- Sits between a robot joint's gear and the next link, centres one on the other and closes the gear's grease room.
- Datum: the link's seat, z toward the gear.
- Link: recess 88 mm, 4.5 deep; twelve M4 threads on a 102 mm circle that need 8 mm of screw; a 4 mm dowel on the same circle, midway between two threads.
- Gear: output ring 110 mm across and 21 thick, with a central recess of 86 mm, 2 deep. M4 × 35 screws come through it from the far side. Two M3 threads on a 98 mm circle, a quarter turn to each side of the dowel, hold this part until the link is on.
- Centre: a steel tube, 20.54 mm at its seat, is fixed here and runs through the gear.
- Rim: a rubber lip in the surrounding 111 mm bore rubs on it at 108.5 mm diameter, up to 30 rpm, with dust and splashes outside.
- Peak torque 150 Nm from the motor, and 180 Nm when the joint's holding brake slips.
- Quantity: 6,000 a year.

Everything here is concentric, so the part is turned from 6061-T6 bar, then drilled. Its thickness follows from the screws: 35 − 21 − 8 leaves 6 mm between gear and link.

A ring of 87.96 mm enters the link, and a nose of 85.96 mm, 1.5 long, enters the gear. The twelve 4.5 mm holes leave only 1.0 mm of rim inside the 108.5 mm running surface. That is enough, since torque passes by friction under the screws: 180 / 0.051 / 12 = 294 N each.

An O-ring groove, 87 mm inside and 2 wide, lies in the gear face within the screw circle, so grease can't reach the screw holes. The tube presses into a 20.5 mm bore, 0.04 mm tight.

Two counterbored holes sink the M3 heads into the face that meets the link. The rim is hard anodised, because bare aluminium would wear under a dusty rubber lip.

The model, in build123d:

```python
"""Large output flange. The link's seat is at z = 3, and +z runs toward the gear. Centres the gear on the next link, closes the gear room with an O-ring and carries the wire tube; the seam ring's lip runs on its hard-anodised rim."""

import math
from types import SimpleNamespace
from build123d import *

CLEARANCE = {2: 2.4, 2.5: 2.9, 3: 3.4, 4: 4.5, 5: 5.5, 8: 9}
BUTTON_HEAD = {2.5: (4.7, 1.4, 1.5), 3: (5.7, 1.65, 2)}  # ISO 7380: head, height, key
SLIP = 0.04
LEAD, EDGE = 0.5, 0.3  # lead-in chamfer, broken edge
SEAM_ROOM = 1.25
NOSE_DEPTH = 2
DISC_FLOAT = 0.5
BOARD_T, RING_T, HUB_FLANGE, SPACER = 1.6, 1.5, 1.2, 7
READ_HEAD_H, AIR_GAP = 0.9, 0.4  # the iC-MU's height, and its distance from the ring
HUB_PILOT = 1
GLANDS = {0.8: (1, 0.6), 1: (1.5, 0.75), 1.5: (2, 1.15)}  # width and depth of an O-ring's face groove, by its cord
POLE_PAIR, TRACK_PITCH = 2.56, 3.6  # the iC-MU's magnetic period, and the distance of its two tracks
GASKET_RECESS = 1
FLANGE_SCREW_ANGLE = 90
LARGE = SimpleNamespace(
    name="Large", d=116, branch_z=74, branch_x=64, rim_z=133, blend=5,
    cap_h=5, cap_edge=2, disc_d=95, cap_pcd=105, cap_screw=(3, 8), cap_sleeve=(3.2, 4.5, 3),
    # link face and output flange
    boss_d=110, boss_h=3, pilot_d=88, spigot_h=3, bolt_pcd=102, bolts=12, bolt=(4, 35), grip=8, dowel=(4, 16), dowel_in=5,
    gear_z=9, gear_pilot_d=86, skirt_d=111, skirt_top=38, flange_pcd=98, flange_screw=(3, 10), key_hole=5, head_pocket=8, key_angle=0,
    key_way=6.5, key_step=56,
    # strain-wave gear, size 25
    gear=25, ring_top=30, spline_d=85, spline_top=42, spline_pcd=77, spline_screws=16, spline_screw=(4, 12), spot_d=7.5, spot_z=49,
    flex_d=61.2, cam_d=45.2, wave_z=(28, 36), wave_pcd=28.5, wave_screw=(3, 12), gear_grams=(610, 540, 160), torque=(125, 150),
    spline_ring=(65, 1.5), flange_ring=(87, 1.5),
    # shaft, bearings and seal
    tube_bore=17, tube_collar=24, tube_pitch=1, shaft_bore=22, shoulder_d=38.5, press=0.04, bearing_press=0.018,
    shaft_seal=(35, 42, 4), front=("6807-ZZ", 35, 47, 7), rear=("6806-ZZ", 30, 42, 7), rear_z=86, tube_bearing=("6704-2RS", 20, 27, 4),
    spring_h=1, lip_d=39, lip_t=1.5, hub_d=53, clip=(28.6, 36.4, 1.5),
    # frameless motor
    stator_d=85, stator_z=58, stack=25, winding=(54, 80, 4), stator_bore=52, rotor_seat=32, poles=20, slots=18,
    motor_grams=(500, 170), motor="1.8 Nm 13 A", amps=(16, 20),  # peak of its own motor, and of all that hangs behind it
    # cored rooms of the housing
    floor_z=50, bay_d=109, bay_z=(92, 119), rim_bore=99, wall=4, chuck_way=15,
    # rear carrier and brake
    carrier_d=97, carrier_z=88, carrier_top=94.5, carrier_pcd=91, carrier_screw=(3, 12), slot=(36, 14),
    brake_d=74, brake_top=107, brake_bore=44, brake_pcd=64, brake_screw=(3, 16), disc_z=(97, 99), brake_hub=(27.4, 36, 100),
    brake_grams=(330, 40), brake="1.8 Nm 12 W",
    # encoders and boards
    pole_pairs=64, ring=(41, 56), hub_boss=24, nut=(23, 2.5),
    post_pcd=89, post=(3, 18, 6, 5), board_screw=(3, 16), board_d=97, board_hole=24, link_at=(14, -31),
    motor_plug=(22, 12, 5.5), tube_mouth=19, tie_r=15.5, tube_bend=13, window_mouth=39, window_angle=15, motor_mouth=36, brake_mouth=38,
    way_x=55, core_d=2.6, earth_d=2, phase_d=2, phase_pitch=3.5, lead_r=44, sensor_mouth=(10, 41),
    motor_pins=[(0, y, 1.8) for y in (-3.5, 0, 3.5)], motor_plug_name="MR30 socket with its keyed plug, 30 A",
)
SMALL = SimpleNamespace(
    name="Small", d=78, branch_z=53, branch_x=49, rim_z=99, blend=6,
    cap_h=4, cap_edge=1.8, disc_d=61, cap_pcd=70, cap_screw=(2.5, 8), cap_sleeve=(2.7, 3.8, 2.5),
    # link face and output flange
    boss_d=70, boss_h=2, pilot_d=54, spigot_h=2.5, bolt_pcd=64, bolts=8, bolt=(3, 25), grip=6, dowel=(3, 12), dowel_in=4,
    gear_z=7, gear_pilot_d=52, skirt_d=72, skirt_top=27, flange_pcd=61, flange_screw=(2.5, 8), key_hole=4, head_pocket=6.2, key_angle=22.5,
    key_way=5, key_step=42,
    # strain-wave gear, size 14
    gear=14, ring_top=21, spline_d=50, spline_top=31, spline_pcd=44, spline_screws=8, spline_screw=(3, 8), spot_d=5.9, spot_z=35.5,
    flex_d=35, cam_d=25.1, wave_z=(19, 26), wave_pcd=15.5, wave_screw=(2, 8), gear_grams=(200, 170, 40), torque=(14, 28),
    spline_ring=(37, 0.8), flange_ring=(53, 1),
    # shaft, bearings and seal
    tube_bore=7.5, tube_collar=14, tube_pitch=0.5, shaft_bore=11, shoulder_d=21.6, press=0.03, bearing_press=0.012,
    shaft_seal=(20, 26, 4), front=("6704-ZZ", 20, 27, 4), rear=("6803", 17, 26, 5), rear_z=61, tube_bearing=("6700-2RS", 10, 15, 4),
    spring_h=0.8, lip_d=23.5, lip_t=1.2, hub_d=32, clip=(16.2, 22, 1),
    # frameless motor
    stator_d=50, stator_z=43, stack=15, winding=(33, 46, 3), stator_bore=31, rotor_seat=19, poles=14, slots=12,
    motor_grams=(110, 35), motor="0.3 Nm 3.5 A", amps=(5, 10),
    # cored rooms of the housing
    floor_z=37, bay_d=70, bay_z=(65, 86), rim_bore=64, wall=4, chuck_way=14,
    # rear carrier and brake
    carrier_d=60, carrier_z=62, carrier_top=67, carrier_pcd=55, carrier_screw=(2.5, 10), slot=(20.5, 8),
    brake_d=45, brake_top=77, brake_bore=27, brake_pcd=38, brake_screw=(2.5, 12), disc_z=(68.5, 70), brake_hub=(15.2, 21, 70.5),
    brake_grams=(95, 10), brake="0.3 Nm 6 W",
    # encoders and boards
    pole_pairs=32, ring=(16, 30), hub_boss=12.4, nut=(12, 2),
    post_pcd=55, post=(2.5, 15, 4, 4), board_screw=(2.5, 16), board_d=62, board_hole=13, link_at=(12, -19),
    motor_plug=(10, 11, 2.4), tube_mouth=13, tie_r=10.5, tube_bend=8, window_mouth=22.5, window_angle=0, motor_mouth=23, brake_mouth=23.5,
    way_x=35, core_d=2, earth_d=1.6, phase_d=1.2, phase_pitch=2, lead_r=27.5, sensor_mouth=(8, 24),
    motor_pins=[], motor_plug_name="Pico-Lock 2.0 socket with its keyed plug, 3 ways, 6.5 A",
)
SIGNAL_D, WIRE_GAP = 1, 0.1  # the harness is a row of three cores and a row of four thin wires
for s in (LARGE, SMALL):
    s.bolt_angle = 180 / s.bolts
    s.short_dowel = (s.dowel[0], 2 * s.dowel_in)
    s.tube_d = s.tube_bearing[1]
    s.tube_z = s.boss_h - 1.5
    s.pilot_depth = s.spigot_h + 1.5
    s.flange_z = s.boss_h - s.spigot_h
    s.flange_top = s.gear_z + 1.5
    s.flange_seat = s.boss_h + round(BUTTON_HEAD[s.flange_screw[0]][1] + 0.3, 1)
    s.groove_z = s.boss_h + 3
    s.pocket_top = s.ring_top + s.bolt[0] + s.grip + 0.5
    s.nose_z = s.wave_z[1] - NOSE_DEPTH
    s.lip_z = s.spline_top + s.shaft_seal[2]
    s.spring_z = s.lip_z + s.lip_t
    s.front_z = s.spring_z + s.spring_h
    s.hub_top = s.front_z + s.front[3]
    s.rotor_z = s.stator_z - 1
    s.stator_top = s.stator_z + s.stack
    s.brake_z = s.rear_z + s.rear[3]
    s.brake_seat = s.brake_top - s.brake_screw[0]
    s.flats_z = s.disc_z[0] - DISC_FLOAT
    s.motor_hub_z = s.brake_hub[2] + DISC_FLOAT
    s.encoder_z = s.carrier_top + s.post[1]
    s.encoder_top = s.encoder_z + BOARD_T
    s.head_r = (s.pole_pairs * POLE_PAIR / math.pi - TRACK_PITCH) / 2  # the master track is the outer one
    s.motor_ring_z = s.encoder_z - READ_HEAD_H - AIR_GAP - RING_T
    s.output_ring_z = s.encoder_top + READ_HEAD_H + AIR_GAP
    s.tube_bearing_z = s.motor_ring_z - s.tube_bearing[3]
    s.shaft_top = s.tube_bearing_z - 0.3
    s.shaft_thread = s.tube_bearing[2] - 1
    s.relief_z = s.motor_hub_z + HUB_PILOT
    s.tube_thread_z = s.encoder_z + 1
    s.hub_thread_z = s.tube_thread_z + 1  # the output hub can be set 1 mm lower or higher
    s.nut_z = s.output_ring_z + RING_T + HUB_FLANGE
    s.tube_top = s.nut_z + s.nut[1] + 0.6
    s.core_pitch = (s.core_d + s.earth_d) / 2 + WIRE_GAP
    s.bundle = (2 * s.core_pitch + s.core_d, s.core_d + WIRE_GAP + SIGNAL_D)
    s.drive_z = s.encoder_top + SPACER
    s.plug_z = s.drive_z + BOARD_T
    s.gasket_z = s.rim_z - GASKET_RECESS
    s.cap_seat = s.cap_sleeve[2] - GASKET_RECESS
DOWN = (Align.CENTER, Align.CENTER, Align.MAX)


class Round(float):
    """The radius of a profile's corner; a plain number in its place is a chamfer."""


def chamfered(profile):
    """The (r, z) corners of a closed profile, with its chamfers worked in."""
    points = []
    for before, (r, z, *size), after in zip(profile[-1:] + profile[:-1], profile, profile[1:] + profile[:1]):
        if size and not isinstance(size[0], Round):
            for other in (before, after):
                share = size[0] / math.dist(other[:2], (r, z))
                points.append((r + (other[0] - r) * share, z + (other[1] - z) * share))
        else:
            points.append((r, z))
    return points


def half_section(profile):
    """A sketch in the XZ plane, to be revolved about Z."""
    with BuildSketch(Plane.XZ) as sketch:
        Polygon(*chamfered(profile), align=None)
        for r, z, *size in profile:
            if size and isinstance(size[0], Round):
                fillet(sketch.vertices().sort_by_distance((r, z, 0))[0], float(size[0]))
    return sketch.sketch


def band(inner_d, outer_d, low, high):
    """The profile of a plain ring."""
    return [(inner_d / 2, low), (outer_d / 2, low), (outer_d / 2, high), (inner_d / 2, high)]


def circle_of(pcd, count, start=0, z=0):
    """Places on a bolt circle."""
    return [Rot(0, 0, start + 360 * k / count) * Pos(pcd / 2, 0, z) for k in range(count)]


def bore(places, d, depth, mode=Mode.SUBTRACT):
    with Locations(*places):
        Cylinder(d / 2, depth, align=DOWN, mode=mode)


def gland(ring, face_z, way):
    """The groove of an O-ring in a flat face; way: 1 if it goes up from that face, -1 if down."""
    width, depth = GLANDS[ring[1]]
    revolve(half_section(band(ring[0], ring[0] + 2 * width, *sorted((face_z, face_z + way * depth)))), Axis.Z, mode=Mode.SUBTRACT)


def bolt_places(s, z):
    return circle_of(s.bolt_pcd, s.bolts, s.bolt_angle, z)


def dowel_place(s, z):
    return circle_of(s.bolt_pcd, 1, 0, z)


def flange_screw_places(s, z):
    return circle_of(s.flange_pcd, 2, FLANGE_SCREW_ANGLE, z)


def output_flange_profile(s):
    seat, pilot, rim, nose = s.tube_d / 2 + 0.25, (s.pilot_d - SLIP) / 2, s.skirt_d / 2 - SEAM_ROOM, (s.gear_pilot_d - SLIP) / 2
    return [(seat, s.boss_h, EDGE), (pilot - 3, s.boss_h), (pilot - 3, s.flange_z), (pilot, s.flange_z, LEAD), (pilot, s.boss_h),
            (rim, s.boss_h, EDGE), (rim, s.gear_z, LEAD), (nose, s.gear_z), (nose, s.flange_top, EDGE), (seat, s.flange_top)]


def counterbore_d(screw):
    return round(BUTTON_HEAD[screw[0]][0] + 0.5, 1)


L = LARGE
s = L

with BuildPart() as flange:
    revolve(half_section(output_flange_profile(s)), Axis.Z)
    gland(s.flange_ring, s.gear_z, -1)
    bore(bolt_places(s, s.gear_z), CLEARANCE[s.bolt[0]], s.gear_z)
    bore(dowel_place(s, s.gear_z), s.dowel[0] + 0.1, s.gear_z)
    bore(flange_screw_places(s, s.gear_z), CLEARANCE[s.flange_screw[0]], s.gear_z)
    bore(flange_screw_places(s, s.flange_seat), counterbore_d(s.flange_screw), s.flange_seat)

result = flange.part
```
